Under each rear rotor of a spraying drone hangs a rod that folds up for transport. This is its top piece: it is the moving half of the fold and turns the liquid from the hose into the rod. Datum: the fold's pivot, z up, pivot along y.

Above is a metal fork with a 9.56 slot, 18 over its cheeks. The cheeks reach 8 below the pivot and 8 to each side; their lower ends stop the rod upright, and their inboard sides stop it at 90°. The corner between these two faces has a radius of 8 about the pivot, so the rod can swing past it. An M4 bolt with springs squeezes them together with about 420 N to hold the rod by friction. A hose elbow with a G1/8 thread, 6 long, seats at y = -10, z = -17. The rod below has a G1/4 thread that enters 9 mm from z = -44.

It carries 2.5 L/min of crop chemical at 3.5 bar. Make 600 a year.

Acetal suits a part that is wetted by chemicals, holds threads and rubs in a fork. With two ports and a tongue in three directions, it is milled from block.

The tongue is 9.5 thick, so it enters the 9.56 slot freely and the cheeks need to spring only 0.06 to grip it. Its end has a radius of 7, and the pivot hole is 4.1. Just below, the body widens to 18 x 20; its flat shoulder at z = -8 meets the cheeks at both stops.

The G1/4 thread is 11.5 deep for the rod's 9. The wall outside it is 2.4, and 3.5 bar stresses that to about 1 MPa. A 6 mm bore leads up to the side port at 1.5 m/s. The G1/8 thread is 8 deep, with its drilling carried to 12 so that it opens into the bore. Above the port, 4 mm of solid acetal remains under the shoulder.

CAD program (build123d, mm):

```python
"""Rod head."""

from build123d import *

G18, G14 = (9.73, 0.907), (13.16, 1.337)  # pipe threads G1/8 and G1/4: major diameter, pitch
CHEEK_R = 8
TONGUE_W = 9.5
HEAD_W = 18
HEAD_END = -44
HEAD_PORT = -17
ROD_ENGAGED = 9
DOWN = (Align.CENTER, Align.CENTER, Align.MAX)
CUT = Mode.SUBTRACT


def facing(origin, z, x=None):
    return Plane(origin, x_dir=x, z_dir=z).location


def sink(d, depth):
    """A flat-bottomed hole down from each current location."""
    Cylinder(d / 2, depth, align=DOWN, mode=CUT)


with BuildPart() as head:
    with BuildSketch(Plane.XY.offset(-CHEEK_R)):
        RectangleRounded(HEAD_W, HEAD_W + 2, 3)
    extrude(amount=HEAD_END + CHEEK_R)
    with BuildSketch(Plane.XZ):
        Circle(CHEEK_R - 1)
        Rectangle(2 * CHEEK_R - 2, CHEEK_R, align=(Align.CENTER, Align.MAX))
        Circle(2.05, mode=CUT)
    extrude(amount=TONGUE_W / 2, both=True)
    with Locations(facing((0, 0, HEAD_END), (0, 0, -1))):
        sink(G14[0], ROD_ENGAGED + 2.5)  # G1/4
        sink(11.8, ROD_ENGAGED + 5.5)
        sink(6, HEAD_PORT + 3 - HEAD_END)
    with Locations(facing((0, -HEAD_W / 2 - 1, HEAD_PORT), (0, -1, 0))):
        sink(G18[0], 8)  # G1/8
        sink(8.8, 12)

result = head.part
```
